Fingers must not get from the rollers of a small conveyor to the drive chains beside them. Please design the lower half of that barrier; 120 a year.

Take u from the first roller's axis toward the infeed, and z from the top of the side frame's lower flange, which this part stands on. Seven rollers turn at 76.2 mm pitch with their axes at z = 54. Each has a Ø24 hub that passes through the barrier. The frame runs from u = −57 to 493.

An upper guard, fitted later, comes down to z = 42 and clears each hub by 2 mm. Across the conveyor, its inner lip ends 5 mm from the rollers' end faces, and the chains' plates begin at 12.4 mm. Round the rollers' sprockets the chains reach Ø51. An end stop's flange fills u = −57 to −37 at z = 3 to 6.

The frame with this barrier is brought up to the rollers from below, after they and their sprockets are in place. ISO 13857 applies.

A flat plate is enough: 2 mm S235, laser cut, welded on edge to the frame's flange and coated with it. It stands 6 to 8 mm from the rollers' end faces, 1 mm behind the guard's lip and 4.4 mm short of the chain plates.

Since the frame comes up from below, the hubs can't pass through closed holes. Each gets a notch open at the top, 28 mm wide, whose floor lies 14 mm under the axis with 13 mm corner radii. That leaves 2 mm round the Ø24 hub.

The top edge is at z = 56, just above the axes. The guard's lip reaches down to 42, so the two overlap by 14 mm between the rollers, and the guard's own notches close the upper half of each hub.

At the end stop the lower edge steps up to z = 13 over the last 22 mm, clear of its flange. That leaves a slot 7 mm high above the flange, and ISO 13857 asks 20 mm from such a slot to the danger. Its nearest corner, at u = −35 and z = 13, lies 53.9 mm from the first roller's axis, so 28 mm from a chain of Ø51 round it: no finger gets there.

The model, in CadQuery:

```python
"""Chain wall, drawn lying flat. In the brief's u and z, the program's x is -965 - u and its y is z + 423; its own z runs through the plate, from the rollers' side toward the chains."""

import cadquery as cq

CONVEYOR_END, CONVEYOR_START, CONVEYOR_BOTTOM, CONVEYOR_T = -908, -1458, 420, 3
ROLLER_Z, ROLLER_FIRST, ROLLER_PITCH, ROLLER_COUNT, ROLLER_HUB = 477, -965, 76.2, 7, 24
ROLLERS_Y = [ROLLER_FIRST - k * ROLLER_PITCH for k in range(ROLLER_COUNT)]
STOP_Z = (432, 542)
STOP_FLANGE = 20
WALL_T = 2
WALL_FOOT = CONVEYOR_BOTTOM + CONVEYOR_T
WALL_TOP = ROLLER_Z + 2
WALL_END = CONVEYOR_END - STOP_FLANGE - 2
HUB_SLOT = ROLLER_HUB / 2 + 2

# Notches that reach from the wall's top edge round the hubs
notch_depth = WALL_TOP - ROLLER_Z + HUB_SLOT
hub_notches = (
    cq.Workplane("XY")
    .pushPoints([(y, WALL_TOP) for y in ROLLERS_Y])
    .rect(2 * HUB_SLOT, 2 * notch_depth)
    .extrude(WALL_T)
    .edges("|Z")
    .fillet(HUB_SLOT - 1)
)

result = (
    cq.Workplane("XY")
    .polyline([
        (CONVEYOR_START, WALL_FOOT),
        (WALL_END, WALL_FOOT),
        (WALL_END, STOP_Z[0] + 4),
        (CONVEYOR_END, STOP_Z[0] + 4),
        (CONVEYOR_END, WALL_TOP),
        (CONVEYOR_START, WALL_TOP),
    ])
    .close()
    .extrude(WALL_T)
    .cut(hub_notches)
)
```
